- Front half of a quadcopter's tilting camera head. It holds the camera module and should look like a camera with two lenses and a viewfinder.
- Datum: tilt axis at the head's middle; x to the right seen from the front, y rearwards, z up.
- Rear half: meets it at y = -3.5. Outline 27.6 mm wide, z from -9.5 to 12, corners cut 3.5 mm at 45° and rounded 1.5 mm. It has two sockets, 1.55 mm across and 3 mm deep, at (x, z) = (-8.5, 4) and (-8.5, -3).
- Module: body 8 x 8 x 4 mm, with a lens barrel 6.4 mm across standing 1.0 mm ahead of it. Its flat cable leaves the rear half at x = 5.4.
- View to keep clear: 35° to each side, from a point 0.4 mm behind the barrel's front.
- The head weighs about 4 g.
- 60,000 a year.

The module sets the depth. A 1.2 mm front wall plus the 4 mm body puts the face 5.2 mm ahead of the joint, with the module's back flush with it. The piece is moulded in ABS as an open shell that draws forwards.

The lens sits at x = 5.4, in line with its cable. A frame 8.2 mm square and 2.5 mm deep locates the body, with a 0.3 mm lead-in. The barrel enters a 6.6 mm bore behind a 3 mm opening. At 35° the view needs a radius of 1.3 x tan 35° = 0.9 mm where the opening starts to flare, and it has 1.5 mm.

That frame fills x = 0.1 to 10.7, so both dowels stand on the other side. They are 1.4 mm at the tip and reach 1.5 mm into the rear half.

A 13.6 mm ring round the lens, an 8.4 mm dummy lens and a raised window make the camera's face without extra pieces.

CAD program (CadQuery, mm):

```python
"""Camera front."""

import math
import cadquery as cq

SMALL_WALL = 1.2
RIB_DRAFT = 0.7
LEAD_IN = 0.3  # at the mouths of pockets
HEAD_W, HEAD_TOP, HEAD_BOTTOM, HEAD_CORNER = 27.6, 12, -9.5, 3.5
HEAD_FACE_Y = -8.7
HEAD_SPLIT_Y = -3.5
HEAD_SHOULDER = [(-1.8, 9.7), (0.8, 11.3)]
LENS, LENS_RING_D, LENS_BORE_D, LENS_D, PUPIL_D = (5.4, -0.8), 13.6, 11, 6.4, 3
DUMMY_LENS, DUMMY_D, FINDER, FINDER_SIZE = (-6.4, -0.5), 8.4, (4.8, 8.3), (9, 3.8)
MIC_DIMPLES = [(10.6, -6.4), (11.5, -5.2)]
CAMERA_CUBE = 8


def tan(degrees):
    return math.tan(math.radians(degrees))


def front_view(y, centre=(0, 0)):
    """A workplane at y with x to the right and z up; its normal points forward."""
    return cq.Workplane("XZ", origin=(centre[0], y, centre[1]))


def mirrored(half):
    """The whole of a symmetric outline from its points with x > 0."""
    return [*half, *[(-x, y) for x, y in reversed(half)]]


def inset(points, by):
    """A polygon's corners with each side moved inward; by is one distance, or one for each side."""
    corners = [cq.Vector(*p) for p in points]
    sides = list(zip(corners, corners[1:] + corners[:1]))
    turn = math.copysign(1, sum(a.cross(b).z for a, b in sides))
    normals = [cq.Vector(0, 0, turn).cross(b - a).normalized() for a, b in sides]
    moves = by if isinstance(by, (list, tuple)) else [by] * len(corners)
    moved = []
    for k, corner in enumerate(corners):
        m, n, p, q = normals[k - 1], normals[k], moves[k - 1], moves[k]
        area = m.cross(n).z
        moved.append((corner.x + (p * n.y - q * m.y) / area, corner.y + (q * m.x - p * n.x) / area))
    return moved


def stacked(*levels):
    """A solid with straight sides through front views, each (y, corners) or (y, corners, corner radius)."""
    wires = []
    for y, corners, *radius in levels:
        wire = cq.Wire.makePolygon([cq.Vector(*c) for c in corners], close=True)
        if radius:
            face = cq.Face.makeFromWires(wire)
            wire = face.fillet2D(radius[0], face.Vertices()).outerWire()
        wires.append(wire.moved(cq.Location(front_view(y).plane)))
    return cq.Solid.makeLoft(wires, True)


def rectangle(w, h, x=0, y=0):
    return [(x - w / 2, y - h / 2), (x + w / 2, y - h / 2), (x + w / 2, y + h / 2), (x - w / 2, y + h / 2)]


def across(side_view, half=60):
    """A side view (y, z) drawn out across the craft."""
    return cq.Workplane("YZ").polyline(side_view).close().extrude(half, both=True)


def face_cone(centre, start, r1, r2, length):
    """A cone that points forward, from a height above the head's face."""
    x, z = centre
    return cq.Solid.makeCone(r1, r2, length, cq.Vector(x, HEAD_FACE_Y - start, z), cq.Vector(0, -1, 0))


def head_outline(shrink=0):
    x, c = HEAD_W / 2, HEAD_CORNER
    return inset(mirrored([(x - c, HEAD_BOTTOM), (x, HEAD_BOTTOM + c), (x, HEAD_TOP - c), (x - c, HEAD_TOP)]), shrink)


def head_front_body(wall=0):
    """The bevelled front of the camera head, or the room in it."""
    rim = head_outline()
    face = inset(rim, [1, 1.5, 1.2, 0.8, 1.2, 1.5, 1, 0.8])
    levels = (HEAD_SPLIT_Y + wall, rim), (HEAD_SPLIT_Y - 0.8, inset(rim, 0.03)), (HEAD_FACE_Y + wall, face)
    return cq.Workplane(obj=stacked(*[(y, inset(outline, wall), 1.5 - wall) for y, outline in levels]))


def head_front_room(wall):
    low = HEAD_SHOULDER[0][1] - wall * 1.1
    return head_front_body(wall).intersect(
        across([(-20, -20), (0, -20), (0, HEAD_TOP + 1.4 - wall * 1.1), (HEAD_FACE_Y, low), (-20, low)])
    )


HEAD_PINS = [(-8.5, 4), (-8.5, -3)]


def make_camera_front():
    inside = HEAD_FACE_Y + SMALL_WALL
    body = head_front_body()

    # The lower shoulder beside the finder
    (x0, z0), (x1, z1) = HEAD_SHOULDER
    scoop = [(-16, z0), (x0, z0), (x1, z1), (x1, 16), (-16, 16)]
    body = body.cut(stacked((HEAD_FACE_Y, scoop), (HEAD_SPLIT_Y, [(x, z + HEAD_TOP - z0 + 0.1) for x, z in scoop])))
    body = body.cut(head_front_room(SMALL_WALL))
    body = body.cut(front_view(HEAD_FACE_Y + 0.3).pushPoints(MIC_DIMPLES).circle(0.4).extrude(1))

    for centre, d, high in ((LENS, LENS_RING_D, 2), (DUMMY_LENS, DUMMY_D, 1.4)):
        body = body.union(face_cone(centre, -0.2, d / 2, d / 2 - 0.3, high + 0.2))
    body = (
        body.cut(face_cone(LENS, 0.3, LENS_BORE_D / 2 - 1, LENS_BORE_D / 2 + 0.1, 1.8))
        .union(face_cone(LENS, 0, LENS_D / 2 + 0.9, LENS_D / 2 + 0.5, 1.1))
        .cut(face_cone(LENS, 0.7, PUPIL_D / 2, PUPIL_D / 2 + 0.6, 0.5))
        .cut(front_view(HEAD_FACE_Y, LENS).circle(PUPIL_D / 2).extrude(3, both=True))
        .cut(front_view(HEAD_FACE_Y + 0.1, LENS).circle(LENS_D / 2 + 0.1).extrude(-3))
    )

    x, z = DUMMY_LENS
    dome = cq.Solid.makeSphere(2.9, cq.Vector(x, HEAD_FACE_Y - 0.4 + 2.3, z), cq.Vector(0, -1, 0), 45, 90, 360)
    body = body.cut(face_cone(DUMMY_LENS, 0.4, DUMMY_D / 2 - 1.8, DUMMY_D / 2 - 1, 1.1)).union(dome)

    w, h = FINDER_SIZE
    body = body.union(front_view(HEAD_FACE_Y + 0.1, FINDER).rect(w, h).extrude(0.5).edges("|Y").fillet(0.9))
    body = body.cut(
        front_view(HEAD_FACE_Y - 0.05, FINDER).rect(w - 3.4, h - 1.6).extrude(0.5).edges("|Y").fillet(0.3)
    )

    # The module's pocket and two dowels
    outer = CAMERA_CUBE + 0.2 + 2 * SMALL_WALL
    body = body.union(
        front_view(inside - 0.1, LENS).rect(outer, outer).rect(CAMERA_CUBE, CAMERA_CUBE).extrude(-2.6)
    )
    module = rectangle(CAMERA_CUBE + 0.2, CAMERA_CUBE + 0.2, *LENS)
    mouth = inside + 2.5
    body = body.cut(stacked((mouth, inset(module, -LEAD_IN)), (mouth - LEAD_IN, module), (inside, module)))
    length = HEAD_SPLIT_Y + 1.7 - inside
    for x, z in HEAD_PINS:
        tip = cq.Vector(x, HEAD_SPLIT_Y + 1.5, z)
        body = body.union(cq.Solid.makeCone(0.7, 0.7 + length * tan(RIB_DRAFT), length, tip, cq.Vector(0, -1, 0)))
    return body


result = make_camera_front()
```
